A crank moves the fin of a test boat up and down through a straight rod. The stroke is ±12.5 mm, 5 times a second. Heights are from the fin clamp's upper face at mid stroke.

- Top: a clevis with an M5 stud, 8 mm long, whose shoulder sits at 99.6. Its pin is 10 mm higher.
- Bottom: the fin clamp, held by an M4 screw that enters 5.2 mm from below.
- Upper guide: acetal bush, 8.05 mm bore, from 65.1 to 85.6.
- Lower guide: acetal bush, about 8.25 mm bore, from 20.1 to 28.6.
- Load at the clevis pin: 30 N along the rod and up to 7.8 N sideways, both reversing.
- Both end joints are tightened by hand tools, without marking the running surface.
- The lower end is always in fresh water.

Yearly need: five.

The rod slides in plastic bushes and its lower end stays under water, so it needs a smooth surface that doesn't rust. I turn it from 303 stainless steel, which cuts and taps easily, and grind it to 7.93 mm. That leaves 0.12 mm of play in the upper bush.

It is 99.6 mm long, from clamp to clevis. At the bottom of the stroke its top still stands 1.5 mm above the upper bush, so the clevis never strikes it.

The side force acts 24 mm above that bush at mid stroke. It bends the solid rod with 7.8 × 24 / 49 = 3.8 MPa, and hardly more higher up, so the bore and the threads set the diameter, not strength.

The top is tapped M5, 10 mm deep, and the foot M4, 8 mm deep. Round the M5 thread 1.5 mm of wall remains. Two flats, 7 mm across and 5 mm high at the foot, take a spanner. At the top of the stroke they stop 2.6 mm below the lower bush.

The part in OpenSCAD (millimetres):

```openscad
// Push rod.

$fn = 96;

PITCH = [[3, 0.5], [4, 0.7], [5, 0.8]];
CORE = [[3, 2.5], [4, 3.3], [5, 4.2]];
WASHER_T = [[3, 0.5], [4, 0.8], [5, 1]];  // ISO 7089: thickness
LEAD_IN = 0.4;
FIN_Z = 39;
CRANK_Z = 201;
LINK_L = 50;
CLEVIS_DROP = 10;
ROD_D = 8;
ROD_PLAY = 0.07;
ROD_TAP = 10;  // tapped at both ends
ROD_FOOT_TAP = 8;
ROD_FLATS = 7;  // a spanner holds the rod while clevis and fin are screwed on
ROD_FLATS_L = 5;
STRIP_T = 2;
STRIP_GAP = lookup(4, WASHER_T);
STRIP_FACE = STRIP_GAP / 2 + STRIP_T;
ROD_L = CRANK_Z - LINK_L - CLEVIS_DROP - FIN_Z - STRIP_FACE;
eps = 0.01;

// The room of a blind tapped hole from z = 0 down, with the drill's run-out.
module tapped(d, depth) {
    run_out = 2 * lookup(d, PITCH);
    translate([0, 0, -depth])
        cylinder(d = d, h = depth + eps);
    translate([0, 0, -depth - run_out])
        cylinder(d = lookup(d, CORE), h = depth + run_out + eps);
}

module rod() {
    r = (ROD_D - ROD_PLAY) / 2;
    difference() {
        rotate_extrude()
            polygon([[0, 0], [r - LEAD_IN, 0], [r, LEAD_IN], [r, ROD_L], [0, ROD_L]]);
        for (side = [-1, 1])
            translate([side * (ROD_FLATS + ROD_D) / 2 - ROD_D / 2, -ROD_D / 2, -eps])
                cube([ROD_D, ROD_D, ROD_FLATS_L + eps]);
        rotate([180, 0, 0])
            tapped(4, ROD_FOOT_TAP);  // M4 for the fin
        translate([0, 0, ROD_L])
            tapped(5, ROD_TAP);  // M5 for the clevis
    }
}

rod();
```
